- Outermost part of a model crane's telescopic boom; 10,000 a year, handled indoors.
- Datum: foot pin; x forward, y left, z up, mm.
- Foot: 2.5 pin between cheeks 18 apart.
- Inner section: 13 × 20.8, centred z −7.05, enters from the front; its heel runs from x 4 to 164.
- Floor panel: 13.8 × 1.5, underside z −19.2, fitted from below; pinned at x −0.8 (2 mm pin), needs support at x 214–218.
- Lift cylinder: 2.5 rivet at x 112.2, z −23.8; 70 N.
- Rest: under x 137–140.
- Jib, stowed on the right, lifts off by hand. Near lower chord: 2.2 diameter, cut flat at y −12.8 on the side away from the boom; centre y −12.7, z −11.3 at x 69, −11.8 at x 174. Upper chords: 1.7 diameter, y −17 ± 4.1, z 0 at x 188.5.
- Two 0.6 cords run along the top; one returns through a 2 mm eyelet at the front, z −21.2.

Brackets, lugs and a foot boss all belong to this part, so it is a zinc die casting. A closed tube would need a core over 200 mm long, and even 0.6° of draft would taper it by more than 2 mm a side. I leave the channel open below instead. The core then draws only 23 mm, and 1° costs 0.4 mm.

Inside, it is 14.2 mm wide at the bottom and 13.4 mm under the roof, which leaves the section 0.2 mm a side at the tightest. Roof and sides are 1.2 mm or more.

A bridge across the mouth carries the floor's front end and holds the eyelet. A post behind the section takes the floor's rear pin. Side lugs reach down to the cylinder's rivet.

The jib's lower chord clicks down between lips and two rubber buttons, and a hook carries its upper chords. Two lugs on top guide the cords.

CAD program (FreeCAD, mm):

```python
"""Boom base."""

import math
import FreeCAD as App
import Part
from FreeCAD import Vector

DRAFT = 1
CORE_R = 0.4
WALL = 1.5
BUTTON_D, BUTTON_L, BUTTON_HOLE = 3, 4, 2.8  # domed rubber buttons, which hold the stowed jib
HALF = 30
WELL = 8.5
PIVOT_PIN = (2.5, 24, 2.5)  # of the boom and the cylinder: diameter, length, length of the knurl
FOOT = (-8, 0, 69)
BOOM_POSE = 0.8
BOOM_TOP, BOOM_BOTTOM, BOOM_HALF, BOOM_IN, BOOM_ROOF = 4.8, -19.2, 8.3, 7.1, 1.2
BOOM_HEEL, BOOM_MOUTH, MOUTH_ANGLE = -4.5, 205, 30
MOUTH_SLOPE = math.tan(math.radians(MOUTH_ANGLE))
BOOM_LIP = BOOM_MOUTH + (BOOM_TOP - BOOM_BOTTOM) * MOUTH_SLOPE
BOOM_RIBS, BOOM_PORTS, PORT_D, PORT_Z = (56.5, 89, 108, 130, 146, 161.5, 176, 189.5), (32.5, 99), 12.8, -7.2
RAM_PIN, RAM_LUG = (112.2, -23.8), [(109, -19), (109, -27.3), (116.5, -27.8), (132.5, -19)]
BOOM_GUIDE, EYELET_Z = 4.5, BOOM_BOTTOM - 2
FLOOR_PINS = (-0.8, 210)
PIN_HOLE = 1.9
JIB_BRACKET, JIB_HOOK, JIB_PAD, REEL_X = 69, 188.5, 182, 80
JIB_STEADY, JIB_BUTTONS = 174, (63, 180)  # the jib's low chord clicks down between two lips and two buttons, with about 4 N at each
RIVET_D = 2
RIVET_HOLE = RIVET_D + 0.2
ROD_HOLE = 2.65
JIB_AT = (46.7, -17, 57.8)
JIB_L = 176
TOP_CHORD_D = 1.7
LOW_CHORD_D = 2.2
TOP_CHORD = (18.5, 12.3)
LOW_CHORD = (0.7, 2.4)


def lean(height, angle=DRAFT):
    return abs(height) * math.tan(math.radians(angle))


def both(half):
    return (-half, half)


def about(middle, width):
    return (middle - width / 2, middle + width / 2)


def box(x, y, z):
    return Part.makeBox(x[1] - x[0], y[1] - y[0], z[1] - z[0], Vector(x[0], y[0], z[0]))


def plate(points, y):
    """A side view (x, z), extruded over the span y."""
    outline = Part.makePolygon([Vector(px, y[0], pz) for px, pz in points + points[:1]])
    return Part.Face(outline).extrude(Vector(0, y[1] - y[0], 0))


def web(points, x):
    """An end view (y, z), extruded over the span x."""
    outline = Part.makePolygon([Vector(x[0], py, pz) for py, pz in points + points[:1]])
    return Part.Face(outline).extrude(Vector(x[1] - x[0], 0, 0))


def rod(start, end, d, draft=0):
    """A round bar or hole, drafted toward its end."""
    start, r = Vector(start), d / 2
    way = Vector(end) - start
    if draft:
        return Part.makeCone(r, r - lean(way.Length, draft), way.Length, start, way)
    return Part.makeCylinder(r, way.Length, start, way)


def across(at, y, d):
    """A boss or hole at (x, z), over the span y."""
    return rod((at[0], y[0], at[1]), (at[0], y[1], at[1]), d)


def corners(x, z):
    return [(x[0], z[0]), (x[1], z[0]), (x[1], z[1]), (x[0], z[1])]


def tapered(x, half, z):
    """A block whose four sides are drafted from z[0] toward z[1]."""
    height = abs(z[1] - z[0])
    inset = lean(height)
    block = Part.makeWedge(
        x[0], 0, -half, -half + inset, x[0] + inset,
        x[1], height, half, half - inset, x[1] - inset,
    )
    block.rotate(Vector(0, 0, 0), Vector(1, 0, 0), 90 if z[1] > z[0] else -90)
    block.translate(Vector(0, 0, z[0]))
    return block


def boom_room():
    """The room in the boom base, open below."""
    low = -30
    room = tapered((BOOM_HEEL + 1.1, BOOM_LIP + 5), BOOM_IN + lean(BOOM_BOTTOM - low), (low, BOOM_TOP - BOOM_ROOF))
    return room.makeFillet(CORE_R, [e for e in room.Edges if e.CenterOfMass.z > low + 1])


def chord_z(chord, x):
    return chord[0] + (chord[1] - chord[0]) * x / JIB_L


def under_chord(chord, d, x):
    """How high a chord of the stowed jib lies, at x along the boom."""
    return JIB_AT[2] - FOOT[2] + chord_z(chord, x + FOOT[0] - JIB_AT[0]) - d / 2 - lean(x, BOOM_POSE) - 0.03


BRACKET_Z, HOOK_Z = under_chord(LOW_CHORD, LOW_CHORD_D, JIB_BRACKET), under_chord(TOP_CHORD, TOP_CHORD_D, JIB_HOOK)
STEADY_Z = under_chord(LOW_CHORD, LOW_CHORD_D, JIB_STEADY) - 0.3
BUTTON_SEATS = [Vector(x, JIB_AT[1] + 4.8 + BUTTON_L, under_chord(LOW_CHORD, LOW_CHORD_D, x) + 2.5) for x in JIB_BUTTONS]

top, low, half, jib_y, bracket, hook, steady = BOOM_TOP, BOOM_BOTTOM, BOOM_HALF, JIB_AT[1], BRACKET_Z, HOOK_Z, STEADY_Z

boom = plate([(BOOM_HEEL, top), (BOOM_MOUTH, top), (BOOM_LIP, low), (BOOM_HEEL - 0.3, low)], both(half))
boom = boom.makeFillet(0.6, [e for e in boom.Edges if e.BoundBox.ZMin > top - 0.1 and e.BoundBox.XLength > 1])
boom = boom.fuse(plate(RAM_LUG, both(half)))
for x in BOOM_RIBS:
    boom = boom.fuse(box(about(x, 2.4), both(half + 0.3), (low, top - 0.6)))
boom = boom.fuse(across((0, 0), both(WELL + 0.25), 7))
for at, d, high in (((REEL_X, -11), 13, 1), ((REEL_X, -11), 7, 2), ((REEL_X - 8, -0.5), 8, 1)):  # hose reels and their tray
    boom = boom.fuse(across(at, (half, half + high), d))
boom = boom.fuse(box(about(REEL_X, 18), (half, half + 2), (low, low + 1.2)))
for x in BOOM_PORTS:
    boom = boom.cut(across((x, PORT_Z), both(half + 1), PORT_D))
boom = boom.cut(box((JIB_PAD + 3, JIB_PAD + 5.6), (-half - 1, 0), (-1.5, top - BOOM_ROOF - 0.2)))
boom = boom.cut(boom_room())

boom = boom.fuse(rod((FLOOR_PINS[0], 0, top - BOOM_ROOF), (FLOOR_PINS[0], 0, low + WALL), 5.4, DRAFT))
boom = boom.fuse(tapered((BOOM_HEEL + 0.3, FLOOR_PINS[0]), 2.1, (top - BOOM_ROOF, low + WALL)))
boom = boom.fuse(box((BOOM_LIP - BOOM_GUIDE, BOOM_LIP - 0.2), both(half), (low - 1.3, low)))  # the bridge that carries the floor's front end

# rope guides
boom = boom.fuse(box((BOOM_LIP - BOOM_GUIDE, BOOM_LIP - 0.2), both(6.5), (low - 4, low)))
boom = boom.cut(rod((BOOM_LIP - BOOM_GUIDE, 0, EYELET_Z), (BOOM_LIP, 0, EYELET_Z), RIVET_HOLE))
guide = plate(corners((BOOM_MOUTH - BOOM_GUIDE, BOOM_MOUTH), (top - 0.6, top + 3.7)), (1.2, 6.5))
guide = guide.makeFillet(0.4, [e for e in guide.Edges if e.BoundBox.YLength > 1])
boom = boom.fuse(guide).fuse(guide.mirror(Vector(0, 0, 0), Vector(0, 1, 0)))

# the jib lies on a bracket and hangs on a hook, against a pad
boom = boom.fuse(web([(-half, bracket), (jib_y + 4.1, bracket), (jib_y + 4, bracket + 1.4), (jib_y + 2.8, bracket + 1.4), (jib_y + 2.7, bracket), (jib_y - 5, bracket), (jib_y - 5, bracket - 4.4), (-half, bracket - 5)], about(JIB_BRACKET, 1.5)))
boom = boom.fuse(web([(-half, hook), (jib_y - 4.6, hook), (jib_y - 4.6, hook - 1), (jib_y + 5.2, hook - 1.25), (-half, hook - 3.2)], about(JIB_HOOK + 0.5, 2.8)))
boom = boom.fuse(web([(jib_y + 3.1, hook), (jib_y + 3, hook + 1.4), (jib_y + 1.4, hook + 1.4), (jib_y + 1.3, hook)], about(JIB_HOOK, 1.8)))
boom = boom.fuse(web([(-half, steady), (jib_y + 4.1, steady), (jib_y + 4, steady + 1.7), (jib_y + 2.8, steady + 1.7), (jib_y + 2.7, steady - 1.4), (-half, steady - 2.6)], about(JIB_STEADY, 1.5)))
for at in BUTTON_SEATS:
    boom = boom.fuse(rod(at, at - Vector(0, BUTTON_L - BUTTON_D / 2, 0), BUTTON_D + 2.2, DRAFT))
    boom = boom.cut(rod(at, at - Vector(0, BUTTON_L, 0), BUTTON_HOLE))
boom = boom.fuse(web([(-half + 0.2, top - 0.6), (-half - 1.8, top - 1), (jib_y + 5.2, top - 2.8), (jib_y + 5.2, top - 5.5), (-half + 0.2, top - 6)], about(JIB_PAD, 2.6)))

boom = boom.cut(across(RAM_PIN, both(HALF), ROD_HOLE + 0.1))
boom = boom.cut(across((0, 0), both(HALF), PIVOT_PIN[0] + 0.15))
boom = boom.cut(rod((FLOOR_PINS[0], 0, low), (FLOOR_PINS[0], 0, low + 5.5), PIN_HOLE))

result = boom.removeSplitter()
Part.show(result)
```
